Background: a quadcopter's folding arm is a channel, open below, with a motor at its end. This part closes it, stands the craft on the ground and clicks the arm into its open and folded positions.

Datum: fold axis x = y = 0, arm's underside z = 0, arm along +x; mm.
- Channel: 8.4 wide beyond x = 36, centred on y = −8.4, ending in a round of radius 10 at (79.5, −8.4). The motor's floor is at z = 5.7; screw heads hang to 4.4.
- Arm bosses end at z = 2.3, at (25, −8.4) and (81.9, −1.9), for 1.4 x 5 screws.
- Leads, three of 0.9, have their centres at y = −11, z = 2.8 to 4.7.
- The body's floor has dimples 2.1 wide and 0.85 deep at radius 5.45: at −84.6° with the arm open, −79.4° folded. The arm's hub is 7.9 in diameter.
- Ground: z = −38.6 near (84, −13), sloping 3.4°.
- Folded, the body lies inboard of y = −8 beside the leg.
- Foot loads: 12 N up, 10 N sideways. Rotor reaction: 8 mN·m.
- 100,000 a year.

Three jobs share one ABS moulding: lid, leg and spring.

The lid is a 1.1 mm floor with low lips that fit the channel with 0.1 mm of play and give the cement its faces. Around the leg the lips rise to a cup that bears under the motor's floor, with two ribs inside that stay below the screw heads. The foot's load so reaches the pod directly. A slot interrupts the cup's wall.

The leg is hollow with 1.1 mm walls and tapers from 8.4 x 8.2 mm to about 5.6 x 6.2. A sideways 10 N at its foot gives 0.39 N·m at the top, under 10 MPa there. It stands outboard of the motor axis, clear of the body when folded, and its sole is cut to the ground's slope.

The spring is a tongue that thins from 2.1 mm at its root to 1.1 toward the hub, so that it bends evenly. Its bump, 1 mm high at −82°, meets each dimple 2.6° off centre and keeps pressing the arm against its stop.

The part in FreeCAD (millimetres):

```python
"""Front left leg cover."""

import FreeCAD as App
import Part
from FreeCAD import Vector
from math import asin, cos, degrees, radians, sin, tan

STANCE_DEG, SOLE_Y = 3.4, -78  # it stands nose-up on the legs and the rear stubs
WALL = 1.1
THIN = 1.0
BORE_DRAFT = 0.6
RIB = 1.4
CLEAR_D = 1.7
HEAD_ROOM_D = 3.1
WELL_D = 5.2
WEB = 1.0
HEAD_SUNK = 1.3
TOP_SEAM = 46
PIVOT_X = 27.5
PIVOT_Y = 31
SWEEP_DEG = 24.5
ARM_LEN = 79.5
BEAM_Y = -8.4
BEAM_W = 10.6
BEAM_IN, BEAM_OUT = BEAM_Y + BEAM_W / 2, BEAM_Y - BEAM_W / 2
EYE_H = 7.2
END_PLAY = 0.2
HUB_D = 7.9
UNDER_STEP = 17.5
POD_D = 22
POD_FLOOR = 6.8
POD_BLEND = 6
BEAM_SCREW_X, POD_SCREW_R, POD_SCREW_DEG, COVER_PLAY, LIP_H = 25, 6.9, 70, 0.1, 2.1  # the cover is cemented along its lips and closes the beam to a box
CHANNEL = [(-3.8, -3), (2.4, BEAM_OUT + 1.5, 2.5), (28, BEAM_OUT + 1.5), (36, BEAM_OUT + WALL), (ARM_LEN, BEAM_OUT + WALL), (ARM_LEN, BEAM_IN - WALL),
           (36, BEAM_IN - WALL), (22, -5.4), (14.5, -5.4), (1.5, -3)]  # the hollow in an arm; the walls thicken toward the eye
BUMP_R = 5.45
BUMP_DEG = -82
BUMP_D = 2.4
BUMP_H = 1
FULCRUM_X = 14.5
TONGUE = [(FULCRUM_X + 0.2, BEAM_OUT + 1.8), (FULCRUM_X + 0.2, -5.7), (1.5, -3.4), (-0.9, -3.4), (-0.9, -6.6, 1), (2.8, BEAM_OUT + 1.8, 2)]
CUP_WALL, CUP_MOUTH_X, CUP_SLOT, CUP_RIBS, CUP_RIB_TOP = 1.0, ARM_LEN - 7.4, (-54, 4.2), (-0.8, -0.9), 4.1  # slot: angle, width; ribs: x, y from the motor
GATE_FLAT_X = ARM_LEN + POD_D / 2 - THIN - 0.6  # a flat on each cover gives the gate's vestige room
LEG_TOP, LEG_SOLE, LEG_CORE_DEEP = (3.3, -4.9, 8.4, 8.2, 2.6), (4.4, -4.8, 5.6, 6.2, 1.7), 37.2  # x, y from the motor, sizes, radius
FRONT_EYE_Z = TOP_SEAM - END_PLAY - EYE_H
LEG_LONG = FRONT_EYE_Z + 0.5


def line(start, end):
    return Part.LineSegment(start, end).toShape()


def outline_edges(corners, inset=0.0):
    """The edges through counter-clockwise corners (x, y, radius), drawn in by inset."""
    spots = [Vector(c[0], c[1], 0) for c in corners]
    radii = [c[2] if len(c) > 2 else 0 for c in corners]
    bends = []
    for before, spot, after, r in zip(spots[-1:] + spots[:-1], spots, spots[1:] + spots[:1], radii):
        u, v = (spot - before).normalize(), (after - spot).normalize()
        turn, half = 1 if u.cross(v).z > 0 else -1, u.getAngle(v) / 2
        inward = Vector(-u.y - v.y, u.x + v.x, 0).normalize()
        tip = spot + inward * (inset / cos(half))
        if r:
            r = max(r - turn * inset, 0.3)
        bends.append((tip - u * (r * tan(half)), tip + inward * (turn * r * (1 / cos(half) - 1)), tip + v * (r * tan(half)), r))
    edges = []
    for (start, middle, end, r), following in zip(bends, bends[1:] + bends[:1]):
        if r:
            edges.append(Part.Arc(start, middle, end).toShape())
        edges.append(line(end, following[0]))
    return edges


def outline(corners, inset=0.0):
    return Part.Wire(outline_edges(corners, inset))


def oblong(x, y, wide, long, r=0.0):
    return [(x + i * wide / 2, y + j * long / 2, r) for i, j in ((1, -1), (1, 1), (-1, 1), (-1, -1))]


def polar(r, angle, x=0.0, y=0.0):
    return x + r * cos(radians(angle)), y + r * sin(radians(angle))


def drafted(plan, z0, z1, inset=0.0):
    """A drafted block: plan(inset) stands at z0, and it narrows toward z1."""
    shrink = abs(z1 - z0) * tan(radians(BORE_DRAFT))
    return Part.makeLoft([plan(inset).translated(Vector(0, 0, z0)),
                          plan(inset + shrink).translated(Vector(0, 0, z1))], True, True)


def prism(corners, z0, z1):
    return drafted(lambda inset: outline(corners, inset), z0, z1)


def peg(x, y, d, z0, z1, draft=BORE_DRAFT):
    """A round pin or bore: d at z0, narrowing toward z1."""
    base, axis, high = Vector(x, y, z0), Vector(0, 0, 1 if z1 > z0 else -1), abs(z1 - z0)
    if not draft:
        return Part.makeCylinder(d / 2, high, base, axis)
    return Part.makeCone(d / 2, d / 2 - high * tan(radians(draft)), high, base, axis)


def channel_plan(inset=0.0):
    """The hollow in beam and pod, seen from above."""
    edges = outline_edges(CHANNEL, inset)
    pod_r, blend_r = POD_D / 2 - THIN - inset, POD_BLEND + THIN + inset
    half_w = BEAM_W / 2 - WALL - inset
    angle = 180 - degrees(asin((half_w + blend_r) / (pod_r + blend_r)))
    centre = polar(pod_r + blend_r, -angle, ARM_LEN, BEAM_Y)
    path = [polar(blend_r, 90, *centre), polar(blend_r, 135 - angle / 2, *centre)]
    path += [polar(pod_r, a, ARM_LEN, BEAM_Y) for a in (-angle, -angle / 2, 0)]
    path += [(x, 2 * BEAM_Y - y) for x, y in path[-2::-1]]
    path = [Vector(x, y, 0) for x, y in path]
    arcs = [Part.Arc(*path[i:i + 3]).toShape() for i in (0, 2, 4, 6)]
    # the pod takes the place of the beam's square end
    start, end = edges[4].Vertexes[0].Point, edges[6].Vertexes[1].Point
    return Part.Wire(edges[:4] + [line(start, path[0])] + arcs + [line(path[-1], end)] + edges[7:])


def leg_section(sizes, z, inset=0.0):
    x, y, long, wide, r = sizes
    return outline(oblong(ARM_LEN + x, BEAM_Y + y, long, wide, r), inset).translated(Vector(0, 0, z))


def leg_core():
    """The hollow in a leg."""
    sections = []
    for depth in (-WALL - 0.1, LEG_CORE_DEEP):
        sizes = [a + (b - a) * depth / LEG_LONG for a, b in zip(LEG_TOP, LEG_SOLE)]
        sections.append(leg_section(sizes, -depth, WALL))
    return Part.makeLoft(sections, True, True)


def cover_tray():
    """A cover's floor with its two lips. Over a long leg they rise to a cup with two ribs, which bears under the motor's floor."""
    low, high = WALL, POD_FLOOR - WALL
    hollow = drafted(channel_plan, high + 0.5, low, COVER_PLAY + CUP_WALL + 0.05)
    hollow = hollow.common(prism(oblong((UNDER_STEP + GATE_FLAT_X - CUP_WALL) / 2, BEAM_Y, GATE_FLAT_X - CUP_WALL - UNDER_STEP, 30), high + 1, low - 1))
    for plan in (oblong(ARM_LEN + CUP_RIBS[0], BEAM_Y, RIB, 30), oblong(ARM_LEN + CUP_RIBS[0] + 10, BEAM_Y + CUP_RIBS[1], 20, RIB)):
        hollow = hollow.cut(prism(plan, low - 0.1, CUP_RIB_TOP))

    tray = drafted(channel_plan, 0, high, COVER_PLAY)
    tray = tray.common(prism(oblong((FULCRUM_X + GATE_FLAT_X) / 2, BEAM_Y, GATE_FLAT_X - FULCRUM_X, 30), -1, high + 1))
    tray = tray.cut(prism(oblong(CUP_MOUTH_X - 50, BEAM_Y, 100, 40), high + 1, LIP_H))
    tray = tray.cut(hollow)
    slot = prism(oblong(POD_D / 2 - THIN, 0, 6, CUP_SLOT[1]), high + 1, low)
    place = App.Placement(Vector(ARM_LEN, BEAM_Y, 0), App.Rotation(Vector(0, 0, 1), CUP_SLOT[0]))
    return tray.cut(slot.transformed(place.toMatrix()))


def detent_tongue():
    """It tapers toward its bump, so that it bends evenly."""
    tongue = prism(TONGUE, 0, LIP_H)
    rise = (LIP_H - WALL) / FULCRUM_X
    above = [Vector(x, -20, z) for x, z in ((-5, WALL - 5 * rise), (20, WALL + 20 * rise), (20, 5), (-5, 5))]
    tongue = tongue.cut(Part.Face(Part.makePolygon(above + above[:1])).extrude(Vector(0, 30, 0)))
    tongue = tongue.cut(peg(0, 0, HUB_D + 0.5, -1, LIP_H + 1, 0))
    return tongue.fuse(peg(*polar(BUMP_R, BUMP_DEG), BUMP_D, 0, -BUMP_H, 45))


def leg():
    """A leg, cut off level with the ground and rounded at its sole."""
    stance = App.Placement(Vector(0, 0, 0), App.Rotation(Vector(1, 0, 0), -STANCE_DEG))
    stance = stance * App.Placement(Vector(0, 0, SOLE_Y * tan(radians(STANCE_DEG))), App.Rotation())
    arm_place = App.Placement(Vector(PIVOT_X, -PIVOT_Y, FRONT_EYE_Z), App.Rotation(Vector(0, 0, 1), -SWEEP_DEG))
    ground = Part.makeBox(400, 400, 50, Vector(-200, -200, -50))
    ground = ground.transformed((stance * arm_place).inverse().toMatrix())
    shape = Part.makeLoft([leg_section(LEG_TOP, 0), leg_section(LEG_SOLE, -LEG_LONG)], True, True)
    shape = shape.cut(ground)
    sole = min(shape.Faces, key=lambda f: f.CenterOfMass.z)
    return shape.makeFillet(0.8, sole.Edges)


def arm_cover():
    cover = cover_tray().multiFuse([detent_tongue(), leg()]).removeSplitter()
    cover = cover.cut(leg_core())
    for x, y in ((BEAM_SCREW_X, BEAM_Y), polar(POD_SCREW_R, POD_SCREW_DEG, ARM_LEN, BEAM_Y)):
        # the screw's head bears at HEAD_SUNK
        cover = cover.fuse(peg(x, y, WELL_D + 0.05, 0.5, HEAD_SUNK + WEB))
        cover = cover.cut(peg(x, y, HEAD_ROOM_D + 2 * HEAD_SUNK * tan(radians(BORE_DRAFT)), -0.5, HEAD_SUNK))
        cover = cover.cut(peg(x, y, CLEAR_D, HEAD_SUNK - 1, HEAD_SUNK + WEB + 1, 0))
    return cover.removeSplitter()


result = arm_cover()
Part.show(result)
```
